Under the deck of a small walking robot hangs a battery pack that needs a housing, and the robot also sits on that housing between steps. The pack is five 17 mm cells lying fore and aft, three above two, 51.3 × 32 × 31 mm in its wrap. Datum: the deck's underside on the centre line, above the pack's middle. The upper cells' axes are 9.65 mm below it, and the pack is tilted 3° nose down.

An M3 bolt comes through the deck 22 mm ahead of the datum, and a 2 mm screw goes up into it 20.5 mm behind. A rubber band, 5 mm wide and 0.9 mm thick, passes directly under the pack, 3 to 4 mm behind its middle, and rises to hooks on both sides. The pack's lead, with its plug on, leaves low on the left, 11.5 mm behind the middle. A rubber pad is glued beneath. Sitting with a hand on its head, the robot loads the housing with 24 N. Volume: 50 a year.

The housing follows the cells, because a plain box would hang no higher and be bulkier. That lobed tub, tilted under a level mounting face, prints in PA12 without a mould. It is then smoothed and painted black.

The room is 0.3 mm larger than the pack round the lobes and at the ends. In the valleys it only just touches the wrap, which spans them from cell to cell and can give. Walls are 1.2 mm round the lobes, 0.8 mm in the valleys and 1.7 mm at the ends, and the outer valleys are filleted. The sides stop 1.5 mm above the upper cells' axes.

An ear 2 mm thick at each end lies flat on the deck, so the sitting load goes up into the deck and not into the screws. Gussets 1.2 mm thick tie the ears to the end walls.

A slot 5.6 mm wide across the bottom lets the band bear on the pack itself. The band is thinner than the wall, so under the lobes it stays off the pad. The lead's slot is open at the rim, and the pack drops in with its plug on.

CAD program (build123d, mm):

```python
"""Belly shell. A tub round the pack, along y, with the upper cells' axes at z = 0. Its valleys stay outside the pack's wrap.
The origin is on the middle upper cell's axis, 9.65 mm below the brief's datum, and the frame tilts with the pack; -y is ahead.
The places of the pack, bolt, screw and hooks are given in the deck's level frame, where the datum is (0, 40, -6.5)."""

from math import hypot, radians, sin
from build123d import *

WOOD = 6.5
PRINT_PLAY = 0.3
PRINT_CLEAR = 2.4
CELL_D, CELL_L, WRAP, PACK_END = 17, 29, 0.15, 1  # 2/3A cell; the shrink wrap; links, fuse strap and card at each end
CELLS = [(x * CELL_D, 0) for x in (-1, 0, 1)] + [(x * CELL_D / 2, -CELL_D * sin(radians(60))) for x in (-1, 1)]
PACK_R, PACK_L, PACK_GAP = CELL_D / 2 + WRAP, CELL_L + 2 * PACK_END, 1
BELLY_WALL, END_WALL, VALLEY_WALL, BELLY_RIM, BELLY_RIM_R, BELLY_EDGE = 1.2, 1.7, 0.8, 1.5, 3, 0.8
ROOM_R, ROOM_L = PACK_R + PRINT_PLAY, PACK_L + 2 * PRINT_PLAY
LOBE_R, BELLY_L = ROOM_R + BELLY_WALL, ROOM_L + 2 * END_WALL
BELLY_Y, BELLY_Z = 40, -WOOD - PACK_GAP - PACK_R
BELLY_RAKE = 3  # nose down: sitting on the skid, the robot leans back, and its weight lies well behind the skid's front edge
BELLY_SEAT = Pos(0, BELLY_Y, BELLY_Z) * Rot(BELLY_RAKE, 0, 0)
EAR_W, EAR_T, EAR_END, GUSSET_H = 12, 2, 3.5, 5  # an ear at each end bolts the shell to the deck
STOP_Y = 18
STOP_CLEAR = 3.4
EAR_SCREW_Y = 60.5
LEAD_SLOT_Y, LEAD_SLOT_W, LEAD_SLOT_DEPTH = 11.5, 4.5, 15  # open at the rim, so the pack drops in with its plug on
STRAP_W = 5
STRAP_SLOT_TOP = -9
HOOK_Y = 43
HOOK_X = 46.5
HOOK_SHANK = 5
HOOK = (BELLY_SEAT.inverse() * Pos(HOOK_X - HOOK_SHANK / 2, HOOK_Y, -WOOD / 2)).position  # where the band hangs, in the belly's frame
UP = (Align.CENTER, Align.CENTER, Align.MIN)


def lobes(radius, valley=0):
    """The outline round the five cells: radius from their axes, and sunk by valley between them."""
    with BuildSketch(mode=Mode.PRIVATE) as face:
        Polygon(CELLS[0], CELLS[3], CELLS[4], CELLS[2], align=None)
        if valley:
            with Locations(*CELLS):
                Circle(radius)
            notches = [corner for corner in face.vertices() if sum(abs(hypot(corner.X - x, corner.Y - y) - radius) < 1e-3 for x, y in CELLS) == 2]
            fillet(notches, (CELL_D**2 / 4 + (radius - valley) ** 2 - radius**2) / (2 * valley))
        else:
            offset(amount=radius)
    return face.sketch


under_deck = BELLY_SEAT.inverse() * Pos(0, 0, -WOOD)
with BuildPart() as shell:
    extrude(Plane.XZ * lobes(LOBE_R, LOBE_R - PACK_R - VALLEY_WALL), BELLY_L / 2, both=True)
    fillet(shell.edges().group_by(Axis.Y)[0] + shell.edges().group_by(Axis.Y)[-1], BELLY_EDGE)
    with BuildSketch(Plane(under_deck)):  # the ears
        with Locations((0, (STOP_Y + EAR_SCREW_Y) / 2)):
            RectangleRounded(EAR_W, EAR_SCREW_Y - STOP_Y + 2 * EAR_END, EAR_END)
        for y, diameter in (STOP_Y, STOP_CLEAR), (EAR_SCREW_Y, PRINT_CLEAR):
            with Locations((0, y)):
                Circle(diameter / 2, mode=Mode.SUBTRACT)
    extrude(amount=-EAR_T)
    with BuildSketch(*[Plane(under_deck * Location(Plane.YZ.offset(side * (EAR_W - BELLY_WALL) / 2))) for side in (-1, 1)]):  # their gussets
        with Locations(((STOP_Y + EAR_SCREW_Y) / 2, -EAR_T)):
            Trapezoid(EAR_SCREW_Y - STOP_Y, GUSSET_H, 45, rotation=180, align=(Align.CENTER, Align.MIN))
    extrude(amount=BELLY_WALL / 2, both=True)
    split(bisect_by=Plane(under_deck), keep=Keep.BOTTOM)
    extrude(Plane.XZ * lobes(ROOM_R, PRINT_PLAY), ROOM_L / 2, both=True, mode=Mode.SUBTRACT)
    Box(2 * (CELL_D + ROOM_R), ROOM_L, CELL_D, align=UP, mode=Mode.SUBTRACT)
    with BuildSketch(Plane.YZ):  # the sides end in a rim, which runs out into the end walls
        with Locations((0, BELLY_RIM + CELL_D / 2)):
            RectangleRounded(ROOM_L, CELL_D, BELLY_RIM_R)
        with Locations((HOOK.Y, STRAP_SLOT_TOP - CELL_D)):
            RectangleRounded(STRAP_W + 2 * PRINT_PLAY, 2 * CELL_D, 1)
    extrude(amount=2 * CELL_D, both=True, mode=Mode.SUBTRACT)
    with BuildSketch(Plane.YZ):
        with Locations((LEAD_SLOT_Y, 0)):
            SlotOverall(2 * LEAD_SLOT_DEPTH, LEAD_SLOT_W, rotation=90)
    extrude(amount=2 * CELL_D, mode=Mode.SUBTRACT)

result = shell.part
```
